Please design the upper half of the left rear post of a forklift's overhead guard.

It starts on a vertical lower post of 82.55 x 50.8 mm box tube with 6.35 mm walls, long side fore and aft, cut off at a height of 1,448 mm. From there it leans forward by 7.5° and ends under a horizontal roof rail 50.8 mm wide, whose underside is at 2,275 mm.

As a design load, the truck's full 3,500 kg rests on the rear of the roof; this post takes half, 17 kN.

Two bars for a control cabinet butt against its inner face. Cable looms come up inside from the lower post. They need a way out to the cabinet 190 mm above the joint and another near the roof, each for a 32 mm grommet. A stop box sits on the outer face, 123 mm above the joint, with two M5 screws and a lead that passes through the post. One screw is 44 mm up the post and 13 mm forward of the box's centre, the other as far down and back. We need 120 a year, painted.

Carrying on the lower post's tube keeps the joint simple and gives the looms a closed duct of 70 x 38 mm. So the post is S355 box tube, 82.55 x 50.8 x 6.35 mm, sawn and drilled.

The lower end is mitred by 3.75°, half the bend, so that both tubes show the same section at the weld. The upper end is cut at 7.5° and lies flat under the roof rail. The centre line is 835 mm long.

If the post stood alone, 17 kN at its top would act 109 mm ahead of its foot: 1.85 kN m on 29,500 mm³ is 63 MPa, plus 11 MPa of compression. That leaves room for the drop test.

Two 32 mm holes in the inner wall let the looms out, one 190 mm above the joint and the other 70 mm below the top. A 14 mm hole through both walls takes the stop box's lead. Its M5 threads have 6.35 mm of wall to hold in.

The model, in build123d:

```python
"""Left upper post. The origin is on its centre line at the joint with the lower post; z runs up along the leaning post, x forward and y left."""

from math import atan2, cos, degrees, radians, sin, tan
from build123d import *

T19 = 19.05
LEAD_HOLE = 14
POST_HOLE = 32
CUT = Mode.SUBTRACT
UP = (0, 0, 1)
SIDES = (-1, 1)  # copy 1 is on the right, copy 2 on the left


def pattern(way, points, frame=Location()):
    """Places for screws or holes: each with its z along way, out of the work."""
    return [frame * Plane(p, z_dir=way).location for p in points]


def outward(x, y, z):
    """A place on each side, y from the middle, with its z pointing outward."""
    return [Pos(x, s * y, z) * Rot(-90 * s, 0, 0) for s in SIDES]


def on(frames, places):
    return [f * p for f in frames for p in places]


WEIGHT_X = -1720
PILLAR_OUT, PILLAR_W, PILLAR_WALL, PILLAR_CORNER = 545, 50.8, 6.35, 8
PILLAR_Y = PILLAR_OUT - PILLAR_W / 2
BOW_DEEP, POST_DEEP, ROOF_Z = 57.15, 82.55, 2304
BOW = [(-78, 619), (-268, 1545, 1500), (-497, 2198, 250), (-1110, ROOF_Z, 2400), (-1597, ROOF_Z)]
BOW_LEAN = degrees(atan2(BOW[0][0] - BOW[1][0], BOW[1][1] - BOW[0][1]))
POST_X, POST_KINK, POST_LEAN = WEIGHT_X + T19 + POST_DEEP / 2, 1448, 7.5
POST_LENGTH = (ROOF_Z - BOW_DEEP / 2 - POST_KINK) / cos(radians(POST_LEAN))
LEANING = Pos(POST_X, 0, POST_KINK) * Rot(0, POST_LEAN, 0)
LOOM_OUTLETS = {s: pattern((0, -s, 0), [(12, -s * PILLAR_W / 2, z) for z in (190, POST_LENGTH - 70)]) for s in SIDES}  # on the upper posts
STOP_BOXES = [p * Rot(0, 0, s * lean) for x, z, lean in ((-243, 1424, -BOW_LEAN), (-1644, 1570, POST_LEAN)) for s, p in zip(SIDES, outward(x, PILLAR_OUT, z))]
STOP_BOX_HOLES = pattern(UP, [(-13, 44, 6), (13, -44, 6)])


def outline(points, plane=Plane.XY):
    """A sketch through (u, v) or (u, v, corner radius)."""
    corners, count = [], len(points)
    for k, p in enumerate(points):
        here = Vector(p[0], p[1])
        if len(p) < 3 or not p[2]:
            corners.append((here, None, here))
            continue
        back, ahead = ((Vector(*points[j % count][:2]) - here).normalized() for j in (k - 1, k + 1))
        half = radians(back.get_angle(ahead)) / 2
        reach = p[2] / tan(half)
        corners.append((here + back * reach, here + (back + ahead).normalized() * (p[2] / sin(half) - p[2]), here + ahead * reach))
    edges = []
    for k, (start, middle, end) in enumerate(corners):
        if middle is not None:
            edges.append(Edge.make_three_point_arc(start, middle, end))
        if (corners[(k + 1) % count][0] - end).length > 1e-6:
            edges.append(Edge.make_line(end, corners[(k + 1) % count][0]))
    return plane * Face(Wire(edges))


def rectangle(u0, u1, v0, v1, r=0):
    return [(u0, v0, r), (u1, v0, r), (u1, v1, r), (u0, v1, r)]


def holes(places, d, depth):
    """Holes from each place down its z."""
    with Locations(*places):
        Cylinder(d / 2, depth, align=(Align.CENTER, Align.CENTER, Align.MAX), mode=CUT)


def box_section(deep, plane):
    """Guard tube, deep along the plane's x."""
    wires = [outline(rectangle(-deep / 2 + t, deep / 2 - t, -PILLAR_W / 2 + t, PILLAR_W / 2 - t, PILLAR_CORNER - t), plane).outer_wire() for t in (0, PILLAR_WALL)]
    return Face(wires[0], wires[1:])


side = 1

box = Pos(0, -side * PILLAR_Y, 0) * LEANING.inverse() * STOP_BOXES[2 + (side + 1) // 2]
with BuildPart() as p:
    extrude(box_section(POST_DEEP, Plane.XY.offset(-10)), amount=POST_LENGTH + 20)
    split(bisect_by=Plane(Rot(0, -POST_LEAN / 2, 0)), keep=Keep.TOP)
    split(bisect_by=Plane(Pos(0, 0, POST_LENGTH) * Rot(0, -POST_LEAN, 0)), keep=Keep.BOTTOM)
    holes(on([box], STOP_BOX_HOLES), 5, 16)
    holes([box], LEAD_HOLE, PILLAR_W)
    holes(LOOM_OUTLETS[side], POST_HOLE, 10)

result = p.part
```
